- Holds a 1.9 kg battery down in a robot's electronics box. The technician takes it out by hand for service.
- The battery is 170 long, 100 wide and 78 mm high, and stands on the box floor.
- Its handle, socket, switch and display need the top free, except for a band from 10 to 50 mm off the long centre line, on one side.
- The floor has two M4 threads, 103 mm either side of the battery's middle and 29 mm off that centre line, within the free band.
- Foam pads, 3 mm thick and squeezed to 2, go between this part and the battery at top and ends. They take up its tolerance.
- The box walls stand 2 mm off the battery's long sides, with a squeezed foam pad in each gap.
- The machine works on 30 degree slopes and gets carried about: allow for 40 N upward.
- Dry inside the box, but hot in the sun. 300 a year.

The strap has to hold the battery down and also stop it from sliding lengthwise on a slope. A bridge over the full length does both. Inside it measures 174 x 80 mm, the battery plus 2 mm of squeezed foam at each end and on top.

It is 22 mm wide and stands on the two threads' line, so it covers 18 to 40 mm off the centre line and leaves handle, switch and socket free. An upward jolt acts at the battery's middle, 29 mm beside the strap, and tips the free side up with 40 x 29 = 1160 N mm. The box walls and their pads take that, and stop the battery within 4 degrees. The feet turn outward, each with a 4.5 mm hole at 103 mm. That keeps the screws 14.5 mm off the legs, with room for a screw whose tall neck can be turned by hand above the battery.

I fold it from 1.5 mm 5052 sheet with four bends. If 40 N comes through two pads a quarter of the way in, the top sees at most 20 x 44.5 = 890 N mm, which is 108 MPa on this section. The stiff corners lower that further. Bare aluminium is enough inside a closed box.

The part in FreeCAD (millimetres):

```python
"""Battery strap."""

import FreeCAD as App
import Part
from FreeCAD import Vector

SHEET, BEND_R = 1.5, 1.5
DECK = 154  # this and PANEL_Z only give the 2 mm of squeezed foam
PANEL_Z = DECK + 2
FOAM_GAP = PANEL_Z - DECK
CLEAR = {3: 3.4, 4: 4.5, 5: 5.5, 6: 6.6}  # ISO 273 medium
BATTERY_SIZE = (170, 100, 78)
STRAP_W = 22
STRAP_FOOT = 28
STRAP_SCREW = 103
STRAP_H, STRAP_L = BATTERY_SIZE[2] + FOAM_GAP, BATTERY_SIZE[0] + 2 * FOAM_GAP
SIDES = (-1, 1)


def rounded(corners):
    """Closed wire through square corners, each given as (point, radius); radius 0 keeps it sharp."""
    points = [p for p, r in corners]
    bends = []
    for (p, r), a, b in zip(corners, points[-1:] + points[:-1], points[1:] + points[:1]):
        u, v = (a - p).normalize(), (b - p).normalize()
        middle = p + (u + v) * r - (u + v).normalize() * r
        bends.append((p + u * r, middle, p + v * r, r))
    edges = []
    for bend, following in zip(bends, bends[1:] + bends[:1]):
        start, middle, end, r = bend
        if r > 0:
            edges.append(Part.Arc(start, middle, end).toShape())
        edges.append(Part.LineSegment(end, following[0]).toShape())
    return Part.Wire(edges)


x, top = STRAP_L / 2, STRAP_H
# right half of the section, from the top of the strap round the foot to its underside: x, z, radius
half = [
    (x + SHEET, top + SHEET, BEND_R + SHEET),
    (x + SHEET, SHEET, BEND_R),
    (x + STRAP_FOOT, SHEET, 0),
    (x + STRAP_FOOT, 0, 0),
    (x, 0, BEND_R + SHEET),
    (x, top, BEND_R),
]
outline = half + [(-u, v, r) for u, v, r in reversed(half)]
section = Part.Face(rounded([(Vector(u, -STRAP_W / 2, v), r) for u, v, r in outline]))
strap = section.extrude(Vector(0, STRAP_W, 0))
for side in SIDES:
    strap = strap.cut(Part.makeCylinder(CLEAR[4] / 2, SHEET + 2, Vector(side * STRAP_SCREW, 0, -1)))

result = strap
Part.show(result)
```
